- The beam of a wheel suspension: it swings about a pivot and holds a fixed wheel shaft ahead of it and a caster arm behind.
- Datum: the wheel shaft's axis, along x. y points forward, z up, and x = 0 is midway between the pivot blocks.
- Wheel shaft: 20 mm, with a flat 8.5 mm above its axis. A 10 mm cap presses on the flat, with screws at x = ±8, y = ±16. With those screws slack, the shaft must slide out along x.
- Pivot: two flanged bushes, 18 mm outside with 1 mm flanges, at y = -88, z = 0. The blocks' faces are 32.2 mm apart.
- Brake: bears on the outer side, with M5 threads at y = ±30, z = 0.
- Caster arm: flat plate with its underside at z = 16, behind y = -50. Holes at x = ±8, y = -58 and -107.
- Load: 442 N up at the wheel, 61 mm outboard, and 265 N sideways at the floor, 70 mm down.
- Floor plate at z = -34. The same piece fits either side, 100 a year.

Wheel and pivot axes must be parallel, or the wheel toes in. That asks for both bores in one set-up, so the beam is milled from a 6061 block.

It is 30 mm wide: with two 1 mm flanges it leaves 0.2 mm in all between the blocks. The front back lies at z = 7.5, below the shaft's 10 mm radius, so the bore is open on top and the cap reaches the flat. With the cap slack, the shaft slides out sideways. The cap meets the flat 1 mm before it could touch the beam, so all its force goes into the shaft. The rear back rises to z = 16 for the caster arm, whose M6 threads are 15 mm deep.

The belly at z = -18 leaves 8 mm under the shaft and 9 mm under the pivot bore. Both wheel loads together twist the beam with 46 Nm, about 11 MPa in the 30 x 25.5 mm front section and up to four times that beside its screw holes. The bores set the size, not the stress.

The model, in FreeCAD:

```python
"""Carriage. The rocker's beam, for either side. The wheel's shaft lies along x through the origin; the low back opens its bore for the clamp cap, and the high back takes the caster arm."""

import math

import FreeCAD as App
import Part
from FreeCAD import Vector

CLEAR = {3: 3.4, 4: 4.5, 5: 5.5, 6: 6.6, 8: 9, 12: 13}  # clearance holes
TRIPOD = 6.35  # 1/4-20 UNC
PITCH = {3: 0.5, 4: 0.7, 5: 0.8, 6: 1, TRIPOD: 1.27, 8: 1.25, 10: 1.5, 12: 1.75, 22: 1.5}


def grid(dx, dy, x=0, y=0):
    """Four spots on a rectangle about x, y."""
    return [(x + i * dx / 2, y + j * dy / 2) for i in (1, -1) for j in (-1, 1)]


CASTER_H = 86
WHEEL_D = 140
AXLE_Z = WHEEL_D / 2
BEARING_BORE = 20
CLAMP_FLAT = 8.5
BRAKE_SCREWS = [(-30, 0), (30, 0)]
SWING_Y = -88
BUSH_D = 18
CARRIAGE_W = 30
CARRIAGE_BELLY = -18
CARRIAGE_ENDS = (-117, 38)
CARRIAGE_STEP = (-46, -36)
SADDLE_Z, CARRIAGE_TOP = CLAMP_FLAT - 1, CASTER_H - AXLE_Z
CASTER_ARM_SCREWS, CASTER_ARM_THREAD, CASTER_ARM_CORE = grid(16, 49, 0, -82.5), 15, 19
CLAMP_SCREWS = grid(16, 32)
DOWN = Vector(0, 0, -1)
ACROSS = Vector(-1, 0, 0)


def level(spots, z):
    return [Vector(x, y, z) for x, y in spots]


def side(spots):
    return [Vector(CARRIAGE_W / 2, y, z) for y, z in spots]


def outline(x, points):
    """Face of a polygon in the yz plane at x; the third number rounds that corner."""
    corners = [Vector(x, y, z) for y, z, r in points]
    arcs = []
    for i, (y, z, r) in enumerate(points):
        corner = corners[i]
        back = (corners[i - 1] - corner).normalize()
        ahead = (corners[(i + 1) % len(corners)] - corner).normalize()
        half = back.getAngle(ahead) / 2
        run = r / math.tan(half)
        middle = corner + (back + ahead).normalize() * (r / math.sin(half) - r)
        arcs.append((corner + back * run, middle, corner + ahead * run))
    edges = []
    for i, (start, middle, end) in enumerate(arcs):
        edges.append(Part.Arc(start, middle, end).toShape())
        edges.append(Part.LineSegment(end, arcs[(i + 1) % len(arcs)][0]).toShape())
    return Part.Face(Part.Wire(edges))


def drill(shape, spots, d, depth, way):
    """Holes that go depth into the shape. A tapped hole is drawn at its major diameter."""
    for spot in spots:
        shape = shape.cut(Part.makeCylinder(d / 2, depth, spot, way))
    return shape.removeSplitter()


def blind_thread(shape, spots, m, thread, core, way):
    """Tapped holes with the tap drill running on beyond the thread."""
    shape = drill(shape, spots, m, thread, way)
    return drill(shape, spots, m - PITCH[m], core, way)


def carriage_side(x):
    (tail, nose), (high, low) = CARRIAGE_ENDS, CARRIAGE_STEP
    return outline(x, [(tail, CARRIAGE_BELLY, 14), (nose, CARRIAGE_BELLY, 3), (nose, SADDLE_Z, 3), (low, SADDLE_Z, 10), (high, CARRIAGE_TOP, 10), (tail, CARRIAGE_TOP, 3)])


carriage = carriage_side(-CARRIAGE_W / 2).extrude(Vector(CARRIAGE_W, 0, 0))
carriage = drill(carriage, side([(0, 0)]), BEARING_BORE, CARRIAGE_W, ACROSS)
carriage = drill(carriage, side([(SWING_Y, 0)]), BUSH_D, CARRIAGE_W, ACROSS)
carriage = carriage.makeChamfer(0.5, [e for e in carriage.Edges if isinstance(e.Curve, Part.Circle) and abs(e.Curve.Radius - BUSH_D / 2) < 0.01])
carriage = drill(carriage, side(BRAKE_SCREWS), CLEAR[5], CARRIAGE_W, ACROSS)
carriage = drill(carriage, level(CLAMP_SCREWS, SADDLE_Z), 6, SADDLE_Z - CARRIAGE_BELLY, DOWN)
carriage = blind_thread(carriage, level(CASTER_ARM_SCREWS, CARRIAGE_TOP), 6, CASTER_ARM_THREAD, CASTER_ARM_CORE, DOWN)

result = carriage
Part.show(result)
```
